The underside of a small servo needs a closure that also keeps its circuit board in place. Heights are from the seam with the case above, z up, x and y from its centre.

1. The case above measures 40.8 x 20.1 mm. Its rim has a rebate for locating lips, 0.6 mm inside the outline and 0.8 mm deep. The rebate stops at corner posts, 2.05 mm in radius round the screws of item 4.
2. The board, 35 x 16.8 mm, has its corners cut back to a radius of 3.6 mm round the screws of item 4, and its underside at z = -3.9. Posts and the motor, 17 mm across at (10.25, 0), hold it from above; it must not drop off them.
3. Below the board stand dowels of 1.3 mm at (-8.3, -6.7) and (-12.3, 6.7) and solder tips at (10.25, ±6), all down to z = -4.4, and a 5 mm motor boss at (10.25, 0), down to z = -4.1.
4. Four 2 mm screws at (±18, ±7.65) clamp the case from below. Their heads, 3.8 x 1.66 mm, bear at z = -4.2 and may not stand proud.
5. A soft lead neck, 6.8 x 3.7 mm, crosses the seam at x = -20.4.
6. Depth available: 8 mm. Yearly need: 100,000.

A shallow tray does all this in one ABS moulding, parted at its rim, with nothing undercut. It is 6 mm deep with a 1.2 mm floor.

The screw heads sit in corner notches 1.8 mm high, so they stay 0.14 mm inside the underside. Inside, the walls step round these notches and end 0.9 mm above them.

Two rests and a ring rise from the floor to 0.4 mm below the board. The gap lets the screws close the seam without bending the board, while the board still cannot leave its dowels. A gap of 0.05 mm would be too small: the 0.8 mm board may be 0.08 mm over, the motor's length about 0.1 mm and the mouldings about 0.15 mm, 0.33 mm in all, so the rests and ring could press 0.28 mm into the board's place and hold the seam open. At 0.4 mm, 0.07 mm stays free even then. The dowels pass through the 0.8 mm board and 0.5 mm beyond, 1.3 mm in all, so even a drop of 0.4 + 0.33 = 0.73 mm leaves it on them. The rests have 1.8 mm holes for the dowel ends, and the ring leaves 6.2 mm free round the motor boss.

Four lips, 0.65 mm thick and 0.6 mm high, enter the rebate with 0.1 mm of play and taper for an easy start. Half of a 6.6 x 3.4 mm opening is cut in the end wall. It is smaller than the lead's neck and so squeezes it.

The model, in FreeCAD:

```python
"""Bottom cover. z = 0 is its underside, so the seam is at z = 6."""

import math
import FreeCAD as App
import Part
from FreeCAD import Vector

LENGTH, WIDTH, CORNER_R = 40.8, 20.1, 0.6
WALL = 1.2
DRAFT = 0.5  # degrees
LOW_SEAM = 6
EDGE_R = 0.2
INSIDE_R = 0.35
LIP_INSET, LIP_T, LIP_H, LIP_PLAY, LIP_LEAD = 0.7, 0.65, 0.6, 0.1, 5  # lapped seams
SCREW_PITCH_X, SCREW_PITCH_Y, POST_R = 36, 15.3, 2.05
SCREW_HOLE = 2.4
SCREW_WAIST = 2.2
NOTCH_R, NOTCH_H = 2.1, 1.8  # corner notches for the screw heads
STAGE_1_CENTRES, STAGE_4_CENTRES = 9.3, 11.25  # centre distances of the servo's gears
OUTPUT_X = -10.3
MIDDLE_X = OUTPUT_X + STAGE_4_CENTRES
MOTOR_X = MIDDLE_X + STAGE_1_CENTRES  # the motor's axis
UNIT_SEAT = 20.9
RIB_W = 0.9
MOTOR_L = 18
BOARD_T = 0.8
BOARD_Z = UNIT_SEAT - MOTOR_L - BOARD_T
STANDOFF_OFFSET = 2
STANDOFF_Y = 6.7
REST_W, REST_HOLE_D, REST_RING_D, REST_PLAY = 3.6, 1.8, 8, 0.4  # rests of the board in the bottom cover; the play exceeds the 0.33 by which board, motor and mouldings may be over
LEDGE_Z = NOTCH_H + 0.9  # top of the walls round the corner notches
CABLE_NOTCH = (6.6, 3.4)
NECK_L = LIP_INSET + LIP_T
SCREWS = [(x * SCREW_PITCH_X / 2, y * SCREW_PITCH_Y / 2) for x in (-1, 1) for y in (-1, 1)]
STANDOFFS = [(OUTPUT_X - side * STANDOFF_OFFSET, side * STANDOFF_Y) for side in (-1, 1)]


def outline(corner, z):
    """A symmetrical wire from the points of its +x +y corner, the middle three of which lie on an arc."""
    edges = []
    last = Vector(corner[0][0], -corner[0][1], z)
    for sx, sy in ((1, 1), (-1, 1), (-1, -1), (1, -1)):
        points = [Vector(sx * x, sy * y, z) for x, y in corner[::sx * sy]]
        middle = len(points) // 2
        before = [last] + points[:middle]
        after = points[middle + 1:]
        edges += [Part.LineSegment(a, b).toShape() for a, b in zip(before, before[1:])]
        edges.append(Part.Arc(*points[middle - 1:middle + 2]).toShape())
        edges += [Part.LineSegment(a, b).toShape() for a, b in zip(after, after[1:])]
        last = points[-1]
    return Part.Wire(edges)


def rounded_rectangle(length, width, radius, z=0):
    x, y = length / 2 - radius, width / 2 - radius
    k = radius * math.sqrt(0.5)
    return outline([(x + radius, y), (x + k, y + k), (x, y + radius)], z)


def corner_cut(length, width, radius, z):
    """A rectangle whose corners are cut back round the four case screws."""
    x, y = SCREW_PITCH_X / 2, SCREW_PITCH_Y / 2
    k = radius * math.sqrt(0.5)
    return outline([(length / 2, y - radius), (x, y - radius), (x - k, y - k), (x - radius, y), (x - radius, width / 2)], z)


def room(inset, radius, top, floor):
    """A drafted room between the walls and corner posts, that narrows towards its floor."""
    length, width = LENGTH - 2 * inset, WIDTH - 2 * inset
    d = (top - floor) * math.tan(math.radians(DRAFT))
    return Part.makeLoft([
        corner_cut(length, width, radius, top),
        corner_cut(length - 2 * d, width - 2 * d, radius + d, floor),
    ], True, True)


def fillet_floor(shape, z, radius):
    return shape.makeFillet(radius, [e for e in shape.Edges if e.CenterOfMass.z < z + 0.01])


def rectangle(length, width, x, y, z):
    a, b = length / 2, width / 2
    return Part.makePolygon([Vector(x + i * a, y + j * b, z) for i, j in ((-1, -1), (1, -1), (1, 1), (-1, 1), (-1, -1))])


def lips(z):
    """The four lips that locate the next piece of the case."""
    short = 2 * (POST_R + 2 * LIP_PLAY)
    x = (LENGTH - 2 * LIP_INSET - LIP_T) / 2
    y = (WIDTH - 2 * LIP_INSET - LIP_T) / 2
    d = 2 * LIP_H * math.tan(math.radians(LIP_LEAD))
    bars = []
    for side in (-1, 1):
        for length, width, cx, cy in (
            (SCREW_PITCH_X - short, LIP_T, 0, side * y),
            (LIP_T, SCREW_PITCH_Y - short, side * x, 0),
        ):
            bars.append(Part.makeLoft([
                rectangle(length, width, cx, cy, z),
                rectangle(length - d, width - d, cx, cy, z + LIP_H),
            ], True, True))
    return bars


def cable_notch():
    """The opening that squeezes the neck of the strain relief, half in the case above and half in this cover."""
    notch = Part.Face(rounded_rectangle(*CABLE_NOTCH, CORNER_R)).extrude(Vector(0, 0, NECK_L + EDGE_R))
    # x to y, y to z, z to x
    notch.Placement = App.Placement(Vector(-LENGTH / 2, 0, LOW_SEAM), App.Rotation(Vector(1, 1, 1), 120))
    return notch


inset = LIP_INSET + LIP_T
sump = fillet_floor(room(inset + LIP_PLAY, NOTCH_R + WALL, LEDGE_Z, WALL), WALL, INSIDE_R)

d = LOW_SEAM * math.tan(math.radians(DRAFT))
cover = Part.makeLoft([
    rounded_rectangle(LENGTH, WIDTH, CORNER_R, LOW_SEAM),
    rounded_rectangle(LENGTH - 2 * d, WIDTH - 2 * d, CORNER_R - d, 0),
], True, True)
cover = fillet_floor(cover, 0, 2 * EDGE_R)

# Corner notches for the screw heads
notch = Part.Face(rounded_rectangle(WIDTH, WIDTH, NOTCH_R)).extrude(Vector(0, 0, NOTCH_H))
for x, y in SCREWS:
    shift = WIDTH / 2 - NOTCH_R
    cover = cover.cut(notch.translated(Vector(x + math.copysign(shift, x), y + math.copysign(shift, y), 0)))

# Tray
cover = cover.cut(room(inset, POST_R, LOW_SEAM, LEDGE_Z))
cover = cover.cut(sump).removeSplitter()

# Rests that shut the board in against the two posts and the motor
rest_h = BOARD_Z - REST_PLAY - WALL
rests = []
for x, y in STANDOFFS:
    rest = Part.Face(rounded_rectangle(REST_W, REST_W + WALL, CORNER_R)).extrude(Vector(0, 0, rest_h))
    rest = rest.translated(Vector(x, y + math.copysign(WALL / 2, y), WALL))
    rests.append(rest.cut(Part.makeCylinder(REST_HOLE_D / 2, rest_h, Vector(x, y, WALL))))
centre = Vector(MOTOR_X, 0, WALL)
ring = Part.makeCylinder(REST_RING_D / 2, rest_h, centre)
rests.append(ring.cut(Part.makeCylinder(REST_RING_D / 2 - RIB_W, rest_h, centre)))
cover = cover.fuse(rests).removeSplitter()

cover = cover.fuse(lips(LOW_SEAM)).removeSplitter()
cover = cover.cut(cable_notch())
for x, y in SCREWS:
    cover = cover.cut(Part.makeCone(SCREW_WAIST / 2, SCREW_HOLE / 2, LOW_SEAM - NOTCH_H, Vector(x, y, NOTCH_H)))

result = cover.removeSplitter()
Part.show(result)
```
